This gear passes a motor's drive to the hollow input shaft of a robot's waist reducer. Take the shaft's end face as datum: the shaft is 85 mm across there, with six M5 threads on a 74 mm circle, and a standing cable tube of 60 mm runs up through its middle. The motor's pinion has 30 teeth of module 2 and 20 degrees, its axis 126 mm away, its teeth reaching from 5.5 mm below the datum to 13.5 mm above. A greased chamber of 202 mm diameter surrounds the gear; its roof is 17 mm above the datum, or 20 mm within 48 mm of the axis. Peak torque is 77 N m either way, at up to 1,160 rpm. Yearly need: 300.

Centres of 126 mm and a 30-tooth pinion leave 96 teeth, 196 mm over the tips, with 3 mm to the chamber's wall. The tooth force is 77 / 0.096 = 800 N. A face 16 mm wide keeps the contact stress near 500 MPa, which 42CrMo4 tempered to 30 HRC can bear without case hardening. That allows the teeth to be hobbed last, true to the finished register, with no quench to warp them. The face lies inside the pinion's by 1.5 mm at each end. A recess of 85 mm, 4 mm deep, centres the wheel on the shaft, and the 63 mm bore clears the standing tube by 1.5 mm all round. The six screws share 2.1 kN at their circle, 350 N each, which friction between the wheel and the shaft's end face carries. The screws' heads stand in the higher part of the roof.

The part in FreeCAD (millimetres):

```python
"""Waist wheel. Z = 0 is its underside, 4 mm below the shaft's end face; Z points up."""

import math
import FreeCAD as App
import Part
from FreeCAD import Vector

CLEARANCE = {3: 3.4, 4: 4.5, 5: 5.5, 6: 6.6, 8: 9, 10: 11, 12: 13.5, 16: 18}


def polar(radius, angle):
    return radius * math.cos(math.radians(angle)), radius * math.sin(math.radians(angle))


def ring(circle, count, first=0):
    return [polar(circle / 2, first + 360 * k / count) for k in range(count)]


WAIST_GEAR_BORE = 86
WAIST_MODULE, WAIST_TEETH = 2, (30, 96)
BACKLASH = 0.06  # modules, on each wheel
WHEEL_W = 16
TUBE_D = 60
WHEEL_BOLTS = (74, 6, 5)  # circle, count, size
EDGE = 0.5  # chamfer on each edge that stands out
RECESS = 4  # depth of the wide end of the bore


def half_tooth(module, teeth, radius):
    """Half the angle that an involute tooth of 20 degrees takes up at a radius."""
    pressure = math.radians(20)
    roll = math.acos(min(1, module * teeth / 2 * math.cos(pressure) / radius))
    return math.degrees((math.pi / 2 - BACKLASH) / teeth + math.tan(pressure) - pressure - math.tan(roll) + roll)


def tooth_gaps(module, teeth, start, end):
    """Involute gaps all round, with a tooth on +X."""
    radii = [module * (teeth / 2 + k) for k in (-1.25, 0, 1.1)]
    flank = [polar(r, 180 / teeth - half_tooth(module, teeth, r)) for r in radii]
    other = [Vector(x, -y, start) for x, y in flank]
    flank = [Vector(x, y, start) for x, y in flank]
    outline = Part.Wire([
        Part.Arc(*flank).toShape(),
        Part.LineSegment(flank[-1], other[-1]).toShape(),
        Part.Arc(*other[::-1]).toShape(),
        Part.LineSegment(other[0], flank[0]).toShape(),
    ])
    gap = Part.Face(outline).extrude(Vector(0, 0, end - start))
    return [gap.rotated(Vector(0, 0, 0), Vector(0, 0, 1), (k + 0.5) * 360 / teeth) for k in range(teeth)]


# Half section of the turned blank: (radius, z)
tip = WAIST_MODULE * (WAIST_TEETH[1] + 2) / 2
recess = (WAIST_GEAR_BORE - 1) / 2
bore = (TUBE_D + 3) / 2
section = [
    (tip - EDGE, 0), (tip, EDGE), (tip, WHEEL_W - EDGE), (tip - EDGE, WHEEL_W),
    (bore + EDGE, WHEEL_W), (bore, WHEEL_W - EDGE), (bore, RECESS + EDGE), (bore + EDGE, RECESS),
    (recess, RECESS), (recess, EDGE), (recess + EDGE, 0),
]
profile = Part.makePolygon([Vector(r, 0, z) for r, z in section + section[:1]])
wheel = Part.Face(profile).revolve(Vector(0, 0, 0), Vector(0, 0, 1), 360)
# The seam of the rim lies in a tooth gap
wheel = wheel.rotated(Vector(0, 0, 0), Vector(0, 0, 1), 180 / WAIST_TEETH[1])

circle, count, size = WHEEL_BOLTS
holes = [
    Part.makeCylinder(CLEARANCE[size] / 2, WHEEL_W + 2, Vector(x, y, -1))
    for x, y in ring(circle, count, 180 / count)
]
wheel = wheel.cut(holes)
wheel = wheel.cut(tooth_gaps(WAIST_MODULE, WAIST_TEETH[1], -1, WHEEL_W + 1))

result = wheel
Part.show(result)
```
